One upright wall, 746 mm high, ties together the front, back, top, base and inner panels of a 28 kg air conditioner's case. Measured from the front sealing plane (y) and the underside (z), the cover's screws come at z 147.5, 337.5, 527.5 and 717.5, the back panel's at y 161.5, z 265, 491 and 717, both 7.5 mm in from the outer face, and the mounting flange's at y 22, z 28, 258, 488 and 718, with 17 N each. Panel tabs lie against its inside at y 98, z 255, 405, 555 and 705; (69.5, 212); y 148, z 40, 125 and 210; and y 52 and 122, z 11 and 735, with earth bonds at (98, 330), (148, 170) and (87, 11); a door cut-out passes 2 mm outside, and 2,000 walls a year are needed.

Nearly every panel of the case meets this wall, so it is mostly a carrier of fixings. I fold it as a channel 161.5 mm deep, with 15 mm lips front and back for the cover's seal and the back panel. The lips also keep a tall 1 mm sheet straight.

Galvanised steel DX51D of 1 mm is enough for 17 N a screw, but it would hold only 1 / 0.7 = 1.4 turns of an M4 thread. Eleven holes of 5.4 mm therefore take pressed-in nuts, whose bodies stay inside. In the lips a 7.9 mm nut has 1.5 mm to the bend and 3.5 mm to the edge.

The tabs are riveted through twelve 3.5 mm holes, which still pass a 3.2 mm rivet after powder coating. Rivet heads stand 1.3 mm out and so clear the door. Paint would insulate those joints, so three pressed-in studs carry earth. Laser cutting places all the holes in the flat before folding.

CAD program (build123d, mm):

```python
"""Right side.

x = 0 is the middle of the case, and the wall's outer face lies at x = 223.
The front sealing plane lies at y = 3 and the wall's underside at z = 20.
"""

import math
from build123d import *

T = 1  # panels; every inside bend radius is one thickness
T_HEAVY = 1.5  # base, flange angles, fan brackets
TAB_HOLE = 11  # holes in the panels' tabs, from the outside of the tab's bend
CLINCH_M4 = 5.4
STUD_D = 4
RIVET_HOLE = 3.5
CASE_W, CASE_H = 446, 746
FLANGE = 20  # both legs of the mounting angles
SIDE = CASE_W / 2
BOTTOM = FLANGE
TOP = BOTTOM + CASE_H
MID = (BOTTOM + TOP) / 2
FRONT = 3  # the case's front lips, behind the cover and its gasket
BACK = 164.5
LIP = 15
OPENING = SIDE - LIP
LIP_X = SIDE - LIP / 2
END_RIVETS_Y = (55, 125)
ANGLE_SCREW_Y = 25
ANGLE_SCREWS_Z = (-345, -115, 115, 345)
ANGLE_SCREWS_X = (-165, -55, 55, 165)
COVER_SCREWS_Z = [167.5 + 190 * k for k in range(4)]
COVER_SCREWS_X, COVER_SCREW_LOW = (-197.5, 0, 197.5), 34.5
WALL_Y = 90  # the partition's cabinet-side face
SHELF_Z = 243  # top of its shelf
SHELF_TAB_Y = (59, 86)
PARTITION_RIVETS_Z = (275, 425, 575, 725)
CROSS_RIVETS_X = (-150, 0, 150)
BULKHEAD_Y, BULKHEAD_TOP = 140, 262
BULKHEAD_RIVETS_Z = (60, 145, 230)
CHANNEL_RIVETS_Z = (255, 325, 400, 480, 545, 605, 685, 753)
BACK_SCREWS_Z = (285, 511, 737)
LEFT_BOND_Z, RIGHT_BOND_Z, BULKHEAD_BOND_Z, BASE_BOND_Y, TOP_BOND_X = 690, 350, 190, 90, 75  # studs that earth the riveted panels
INNER_FAN_AT = (-86.5, 644.5)
OUTER_FAN_AT = (85, 133)
RING_CIRCLE = 158
BRACKET_FOOT = 18
BRACKET_EDGE = 7.5
BRACKET_PITCH = 44
INNER_BRACKET_SPAN, OUTER_BRACKET_SPAN = 178, 208  # between the legs
TUBE_PITCH = 21
COIL_X, COIL_L = -153, 340
COIL_MID = COIL_X + COIL_L / 2
CONDENSER_Z = 430
CONDENSER_TUBES = 14
CONDENSER_H = CONDENSER_TUBES * TUBE_PITCH
EVAPORATOR_SCREWS_Z = (445, 461)
PLATE_EAR, PLATE_EDGE = 20, 8
LINE_D = 6.35
DISCHARGE_X = -211
DRIER_X = -190
DRIER_D = 20
BAND_T = 0.5
LINER_T = 1
DRIER_CLIP_Z = 350
RISER_CLIP_Z = 500
PIPE_BRACKET_PITCH = 22
BOX_X, BOX_W = 129.5, 121  # its side walls are the cheeks of the terminal recess
BOX_LEFT, BOX_RIGHT = BOX_X - BOX_W / 2, BOX_X + BOX_W / 2
BOX_SCREWS = [(49, 677), (49, 551), (201, 570)]
BOX_STUDS = [(83, 733), (176, 733), (121, 494), (155, 494)]
RECESS_DEPTH = 14
RECESS_SCREWS_Z = (551, 575)
AIR_PROBE_AT = (48, 640)
LEFT, RIGHT, FORE, AFT, DOWN, UP = (-1, 0, 0), (1, 0, 0), (0, -1, 0), (0, 1, 0), (0, 0, -1), (0, 0, 1)


def at(x, y, z, way=UP):
    """A place whose own z points that way."""
    return Location(Plane((x, y, z), x_dir=AFT if way[0] else RIGHT, z_dir=way))


def behind(places, stack):
    """The far side of a stack of sheets, facing away."""
    return [place * Pos(0, 0, -stack) * Rot(180, 0, 0) for place in places]


def corners(centre, wide, high):
    return [(centre[0] + i * wide / 2, centre[1] + k * high / 2) for i in (-1, 1) for k in (-1, 1)]


def on_circle(centre, d):
    """Four holes on a bolt circle, at 45 degrees."""
    return corners(centre, d / math.sqrt(2), d / math.sqrt(2))


def bracket_holes(centre, span):
    return corners(centre, span + 2 * (BRACKET_FOOT - BRACKET_EDGE), BRACKET_PITCH)


def on_sides(points):
    return [at(way[0] * SIDE, y, z, way) for way in (LEFT, RIGHT) for y, z in points]


def every(groups):
    return [place for places in groups.values() for place in places]


PIPE_BRACKETS = [Pos(x + d / 2 + LINER_T + BAND_T, WALL_Y + T, z) for x, d, z in ((DRIER_X, DRIER_D, DRIER_CLIP_Z), (DISCHARGE_X, LINE_D, RISER_CLIP_Z))]
PIPE_BRACKET_HOLES = [at(TAB_HOLE, -T, side * PIPE_BRACKET_PITCH / 2, AFT) for side in (-1, 1)]
SCREWS = {
    "cover left": [at(-LIP_X, 0, z, FORE) for z in COVER_SCREWS_Z],
    "cover right": [at(LIP_X, 0, z, FORE) for z in COVER_SCREWS_Z],
    "cover top": [at(0, 0, TOP - LIP / 2, FORE)],
    "cover base": [at(x, 0, COVER_SCREW_LOW, FORE) for x in COVER_SCREWS_X],
    "cover box": [at(x, 0, z, FORE) for x, z in BOX_SCREWS],
    "cover ring": [at(x, 0, z, FORE) for x, z in on_circle(INNER_FAN_AT, RING_CIRCLE)],
    "angle left": [at(-SIDE - T_HEAVY, ANGLE_SCREW_Y, MID + z, LEFT) for z in ANGLE_SCREWS_Z],
    "angle right": [at(SIDE + T_HEAVY, ANGLE_SCREW_Y, MID + z, RIGHT) for z in ANGLE_SCREWS_Z],
    "angle top": [at(x, ANGLE_SCREW_Y, TOP + T_HEAVY) for x in ANGLE_SCREWS_X],
    "angle base": [at(x, ANGLE_SCREW_Y, BOTTOM - T_HEAVY, DOWN) for x in ANGLE_SCREWS_X],
    "back left": [at(-LIP_X, BACK + T, z, AFT) for z in BACK_SCREWS_Z],
    "back right": [at(LIP_X, BACK + T, z, AFT) for z in BACK_SCREWS_Z],
    "back top": [at(0, BACK + T, TOP - LIP / 2, AFT)],
    "back bulkhead": [at(0, BACK + T, BULKHEAD_TOP + LIP / 2, AFT)],
    "evaporator": [at(x, WALL_Y - T, z, FORE) for x in (COIL_X - T + TAB_HOLE, COIL_X + COIL_L + T - TAB_HOLE) for z in EVAPORATOR_SCREWS_Z],
    "recess": [at(x, RECESS_DEPTH + TAB_HOLE, z, way) for x, way in ((BOX_LEFT - T, LEFT), (BOX_RIGHT + T, RIGHT)) for z in RECESS_SCREWS_Z],
}


def frame_nuts(word, t):
    return behind(SCREWS["cover " + word], FRONT + t) + behind(SCREWS["angle " + word], T_HEAVY + t) + behind(SCREWS.get("back " + word, []), T + t)


CLINCH_NUTS = {
    "Left side": frame_nuts("left", T),
    "Right side": frame_nuts("right", T),
    "Top panel": frame_nuts("top", T),
    "Base pan": frame_nuts("base", T_HEAVY),
    "Fan bulkhead": behind(SCREWS["back bulkhead"], 2 * T),
    "Partition": behind(SCREWS["evaporator"], 2 * T),
    "Electrical box": behind(SCREWS["cover box"], 2 * T),
    "Terminal panel": behind(SCREWS["recess"], 2 * T),
}
CONDENSER_STUDS = corners((COIL_MID, CONDENSER_Z + CONDENSER_H / 2), COIL_L + 2 * TAB_HOLE, CONDENSER_H + 2 * (PLATE_EAR - PLATE_EDGE))
INNER_BRACKET_STUDS, OUTER_BRACKET_STUDS = bracket_holes(INNER_FAN_AT, INNER_BRACKET_SPAN), bracket_holes(OUTER_FAN_AT, OUTER_BRACKET_SPAN)
OUTER_RING_STUDS = on_circle(OUTER_FAN_AT, RING_CIRCLE)
PIPE_BRACKET_STUDS = [bracket * hole for bracket in PIPE_BRACKETS for hole in PIPE_BRACKET_HOLES]
BONDS = {
    "partition left": at(-SIDE, WALL_Y + TAB_HOLE, LEFT_BOND_Z, RIGHT),
    "partition right": at(SIDE, WALL_Y + TAB_HOLE, RIGHT_BOND_Z, LEFT),
    "partition top": at(TOP_BOND_X, WALL_Y + TAB_HOLE, TOP, DOWN),
    "bulkhead": at(SIDE, BULKHEAD_Y + TAB_HOLE, BULKHEAD_BOND_Z, LEFT),
    "base": at(SIDE, BASE_BOND_Y, BOTTOM + TAB_HOLE, LEFT),
}
STUDS = {
    "Partition": [at(x, WALL_Y + T, z, FORE) for x, z in INNER_BRACKET_STUDS + BOX_STUDS + [AIR_PROBE_AT]] + [at(x, WALL_Y, z, AFT) for x, z in CONDENSER_STUDS] + PIPE_BRACKET_STUDS,
    "Fan bulkhead": [at(x, BULKHEAD_Y + T, z, FORE) for x, z in OUTER_RING_STUDS + OUTER_BRACKET_STUDS],
    "Left side": [BONDS["partition left"]],
    "Right side": [BONDS[tab] for tab in ("partition right", "bulkhead", "base")],
    "Top panel": [BONDS["partition top"]],
}
RIVETS = {
    "top": on_sides([(y, TOP - TAB_HOLE) for y in END_RIVETS_Y]) + [at(x, WALL_Y + TAB_HOLE, TOP) for x in CROSS_RIVETS_X],
    "partition": on_sides([(WALL_Y + TAB_HOLE, z) for z in PARTITION_RIVETS_Z] + [(sum(SHELF_TAB_Y) / 2, SHELF_Z - TAB_HOLE)]),
    "bulkhead": on_sides([(BULKHEAD_Y + TAB_HOLE, z) for z in BULKHEAD_RIVETS_Z]),
    "channel": [at(COIL_MID, WALL_Y, z, FORE) for z in CHANNEL_RIVETS_Z],
}
BASE_RIVETS = {
    "sides": on_sides([(y, BOTTOM + TAB_HOLE) for y in END_RIVETS_Y]),
    "bulkhead": [at(x, BULKHEAD_Y + TAB_HOLE, BOTTOM, DOWN) for x in CROSS_RIVETS_X],
}


def fold(plane, points, length, t=T):
    """A strip folded along these corners of one of its faces, with the metal on the left, length wide about the plane."""
    path = [Vector(*p) for p in points]
    ways = [(b - a).normalized() for a, b in zip(path, path[1:])]
    lefts = [Vector(-way.Y, way.X) for way in ways]
    other = [p + (a + b) * (t / (1 + a.dot(b))) for p, a, b in zip(path, lefts[:1] + lefts, lefts + lefts[-1:])]
    with BuildSketch(plane, mode=Mode.PRIVATE) as section:
        Polygon(*path, *other[::-1], align=None)
        for k in range(1, len(path) - 1):
            inside, outside = (other[k], path[k]) if ways[k - 1].cross(ways[k]).Z > 0 else (path[k], other[k])
            fillet(section.vertices().sort_by_distance(inside)[0], t)
            fillet(section.vertices().sort_by_distance(outside)[0], 2 * t)
    extrude(section.sketch, amount=length / 2, both=True)


def pierce(places, d, reach=5):
    with Locations(*places):
        Cylinder(d / 2, 2 * reach, mode=Mode.SUBTRACT)


name = "Right side"
side = 1

with BuildPart() as wall:
    fold(Plane.XY.offset(MID), [(side * x, y) for x, y in ((OPENING, FRONT), (SIDE, FRONT), (SIDE, BACK), (OPENING, BACK))][::side], CASE_H)
    pierce(CLINCH_NUTS[name], CLINCH_M4)
    pierce(STUDS[name], STUD_D)
    pierce(every(RIVETS) + BASE_RIVETS["sides"], RIVET_HOLE)

result = wall.part
```
